Behind a robot's elbow, a wire feeder sits on a bracket that is held at one side only, and this piece props the bracket's free side against the arm's upright rear plate. From that plate's rear face and the forearm's axis, the plate has M5 threads 62 mm up, at 20 and 38 mm to the far side; the underside of the bracket lies 89 mm up, where an M6 screw in an insulating bush of 8.7 mm goes up 20 mm behind the plate and 29 mm to the far side. It may see 200 N in any direction as the arm jerks, spatter falls on it, and 1,200 are needed a year.

An upright face and a level one, 20 mm apart at the screw, ask for a small angle. I laser-cut it from 4 mm S355 and bend it once, with an inside radius of 4 mm.

The upright leg starts 52 mm above the forearm's axis, 10 mm below its two screws. The level leg runs rearward, with its top at 89 mm against the bracket, and ends 12 mm past the screw.

It is 36 mm wide, which gives each M5 hole 9 mm to the edge. A vertical 200 N at the screw bends it with 200 × 20 = 4,000 Nmm, or 60 MPa on the 67 mm³ left beside the two M5 holes. Lengthwise, the lever from the M5 screws is 25 mm, which makes 75 MPa. Sideways the sheet stands on edge and is stiffer still.

The M6 hole is 9 mm, so the insulating bush passes through and the screw never touches the stay. Tumbling rounds the edges before painting.

The part in build123d (millimetres):

```python
"""Feeder stay. The origin is on the forearm's axis, at the plate's rear face; x points to the far side, y up and z rearward."""

import math
from collections import namedtuple
from build123d import *

X, Y, Z = Vector(1, 0, 0), Vector(0, 1, 0), Vector(0, 0, 1)
Sheet = namedtuple("Sheet", "thickness radius k bends", defaults=(0, 0, ()))


def bend_allowance(sheet):
    return math.pi / 2 * (sheet.radius + sheet.k * sheet.thickness)


ELBOW_OFFSET = 120
GEAR_CASE_JOINT = 82
MOTOR_PLATE = Sheet(10)
STAY_SCREWS = [(20, 62), (38, 62)]
FEEDER_Z = (218, 410)
FEEDER_STRUTS = (112, 282)
FEEDER_SCREW_Y = (-70, 29)
PAD_THICKNESS = 3
BUSH_HOLE = 9
BRACKET_TOP = FEEDER_Z[0] - PAD_THICKNESS
FEEDER_BRACKET = Sheet(6, 8, 0.43)
FEEDER_BRACKET = FEEDER_BRACKET._replace(bends=(BRACKET_TOP - FEEDER_BRACKET.thickness - FEEDER_BRACKET.radius - ELBOW_OFFSET,))
STAY = Sheet(4, 4, 0.38)
STAY = STAY._replace(bends=(BRACKET_TOP - FEEDER_BRACKET.thickness - STAY.thickness - STAY.radius - ELBOW_OFFSET,))


def rounded(corners, plane=Plane.XY):
    """A polygon of (x, y, corner radius)."""
    with BuildSketch(plane) as sketch:
        with BuildLine():
            Polyline([c[:2] for c in corners], close=True)
        make_face()
        for x, y, radius in corners:
            if radius:
                fillet(sketch.vertices().sort_by_distance((x, y, 0))[0], radius)
    return sketch.sketch


def pierced(outline, *holes):
    """A blank with groups of round holes, (diameter, places)."""
    with BuildSketch() as sketch:
        add(outline)
        for diameter, places in holes:
            with Locations(list(places)):
                Circle(diameter / 2, mode=Mode.SUBTRACT)
    return sketch.sketch


def oblong(xs, ys, radius, plane=Plane.XY):
    return rounded([(xs[0], ys[0], radius), (xs[1], ys[0], radius), (xs[1], ys[1], radius), (xs[0], ys[1], radius)], plane)


def feeder_stay_blank():
    hole = STAY.bends[0] + bend_allowance(STAY) + FEEDER_STRUTS[0] - GEAR_CASE_JOINT - MOTOR_PLATE.thickness - STAY.thickness - STAY.radius
    return pierced(oblong((FEEDER_SCREW_Y[1] - 18, FEEDER_SCREW_Y[1] + 18), (52, hole + 12), 4), (5.5, STAY_SCREWS), (BUSH_HOLE, [(FEEDER_SCREW_Y[1], hole)]))


blank = feeder_stay_blank()
sheet = STAY

with BuildPart() as part:
    extrude(blank, sheet.thickness, dir=Z)
    for y in reversed(sheet.bends):
        line, length = Axis((0, y, sheet.thickness + sheet.radius), X), bend_allowance(sheet)
        flange = split(part.part, Plane((0, y + length, 0), z_dir=Y), mode=Mode.PRIVATE)
        split(bisect_by=Plane((0, y, 0), z_dir=-Y))
        revolve(part.faces().filter_by(Axis.Y).group_by(Axis.Y)[-1], line, 90)
        add((Pos(0, -length, 0) * flange).rotate(line, 90))

result = part.part
```
